Design the hatch cover on the back of a small desktop robot; technicians open it with a screwdriver to change the battery. The opening is 73 × 45.4 mm in a wall that thickens from 2.1 mm at the opening's sides to 2.45 mm in its middle, with a seat 77.8 × 50.2 mm and 1 mm deep round it. From the opening's centre and the wall's outer face: two frame posts stand 32 mm to each side and 11.7 mm up, their ends 5 mm inside; they take 2.2 mm thread-forming screws with 4.2 mm heads. The cover carries a charging board with holes for 2 mm thread-forming screws 22 mm to each side at the same height, its rear face 10.5 mm inside. Seen from behind, its USB-C socket (8.94 × 3.26 mm) sits 12.5 mm left and 16.7 mm up and ends level with the wall. A 4.8 mm push button sits 12.5 mm right and 15.7 mm up, stands 1 mm out and travels 2 mm. Low down, the battery presses on a foam pad, with 10 N in a fall. Yearly need: 5,000.

The battery pushes low while the posts stand high, so two screws alone would let the lower edge gape. Two hooks 10 mm wide therefore reach 1.8 mm behind the wall below the opening. The cover is hooked in at its foot and swung shut.

It is moulded in ABS, parted at its seat, with one slide for the hooks' catches. The flange is 77.4 × 49.8 mm and stands 0.3 mm proud; a shallow plug of 72.5 × 44.9 mm centres it in the opening.

The screw heads sink into 5 mm wells, with 3 mm of plastic between head and post. Two posts 8.5 mm long carry the board, so socket and button come off with the cover.

The USB opening has 0.3 mm of room all round. The button sits in a dish 12 mm across and 1.8 mm deep: pressed down, its top is still 0.5 mm above the dish's floor, so a fingertip can drive its whole travel.

CAD program (CadQuery, mm):

```python
"""Rear cover, seen from behind: X to the right, Y up, Z outward.

The opening's centre is at X 0, Y 96.3, and the wall's outer face at Z 54.
Names ending in _Y give depths along Z, those ending in _Z heights along Y.
"""

import cadquery as cq

WALL = 2
DRAFT, DEEP_DRAFT = 1, 0.6
BOSS_D = 4.2
PILOT_D = 1.6
LONG_CLEAR_D = 2.5
WELL_D, WELL_BOSS_D = 5, 7.6
REAR = 54
HATCH_Z, HATCH_BOX, HATCH_LAP, HATCH_SEAT = 96.3, (73, 45.4), 2.2, 1
HATCH_SCREWS = [(-32, 108), (32, 108)]
HATCH_HOOK_X, HATCH_HOOK_Y, HATCH_HOOK_GRIP = (19, 29), (50.15, 51.55), 1.8  # under the rear cover's lower edge
HATCH_POST_Y = 49
CHARGE_Y = 43.5
CHARGE_Z = 108
CHARGE_SCREW_X = 22
USB_AT, SWITCH_AT = (-12.5, 5), (12.5, 4)
USB_BOX = (8.94, 3.26)
SWITCH_CAP = (4.8, 11.5)
SWITCH_TRAVEL = 2
SWITCH_DISH_D = 12


def plate(box, r, inset):
    return cq.Sketch().rect(box[0] - 2 * inset, box[1] - 2 * inset).vertices().fillet(r)


def discs(d, centres, start, end, draft=DRAFT):
    """Round bosses or holes from one level to another; they narrow by the draft on their way."""
    return cq.Workplane(origin=(0, 0, start)).pushPoints(centres).circle(d / 2).extrude(end - start, taper=draft)


def hooks(v, start, end, draft):
    x0, x1 = HATCH_HOOK_X
    middle, y = (x0 + x1) / 2, (v[0] + v[1]) / 2
    return (
        cq.Workplane(origin=(0, 0, start))
        .pushPoints([(-middle, y), (middle, y)])
        .rect(x1 - x0, v[1] - v[0])
        .extrude(end - start, taper=draft)
    )


CHARGE_SCREWS = [(-CHARGE_SCREW_X, CHARGE_Z), (CHARGE_SCREW_X, CHARGE_Z)]

face, seat, inner, dish = REAR + 0.3, REAR - HATCH_SEAT, REAR - WALL, CHARGE_Y + SWITCH_CAP[1] - SWITCH_TRAVEL - 0.5

cover = (
    cq.Workplane(origin=(0, HATCH_Z, seat))
    .placeSketch(plate(HATCH_BOX, 3.9, -HATCH_LAP))
    .extrude(face - seat, taper=DRAFT)
)
cover = cover.union(
    cq.Workplane(origin=(0, HATCH_Z, seat))
    .placeSketch(plate(HATCH_BOX, 1.8, 0.25))
    .extrude(inner - seat, taper=DRAFT)
)
cover = (
    cover.union(discs(WELL_BOSS_D, HATCH_SCREWS, inner, HATCH_POST_Y))
    .cut(discs(WELL_D, HATCH_SCREWS, face, inner))
    .cut(discs(LONG_CLEAR_D, HATCH_SCREWS, inner, HATCH_POST_Y, 0))
)

# Hooks behind the shell's wall take the battery's push off the lower edge
edge = HATCH_Z - HATCH_BOX[1] / 2
cover = cover.union(hooks((edge + 0.27, edge + 2.1), inner, HATCH_HOOK_Y[1], 0)).union(
    hooks((edge - HATCH_HOOK_GRIP, edge + 2.1), HATCH_HOOK_Y[1], HATCH_HOOK_Y[0], DRAFT)
)

# Cored holes for thread-forming screws
cover = cover.union(discs(BOSS_D + 0.2, CHARGE_SCREWS, inner, CHARGE_Y)).cut(
    discs(PILOT_D + 0.08, CHARGE_SCREWS, CHARGE_Y, inner, DEEP_DRAFT)
)

usb, switch = [(u, CHARGE_Z + v) for u, v in (USB_AT, SWITCH_AT)]
cover = cover.cut(
    cq.Workplane(origin=(usb[0], usb[1], face))
    .placeSketch(plate(USB_BOX, 1.8, -0.3))
    .extrude(inner - face)
)

# A finger's dish, in which the switch's cap has its whole travel
cover = (
    cover.union(discs(SWITCH_DISH_D + 1, [switch], inner, dish - 1.5, 30))
    .cut(discs(SWITCH_DISH_D, [switch], face, dish, 30))
    .cut(discs(SWITCH_CAP[0] + 0.6, [switch], dish, dish - 1.5, 0))
)

result = cover
```
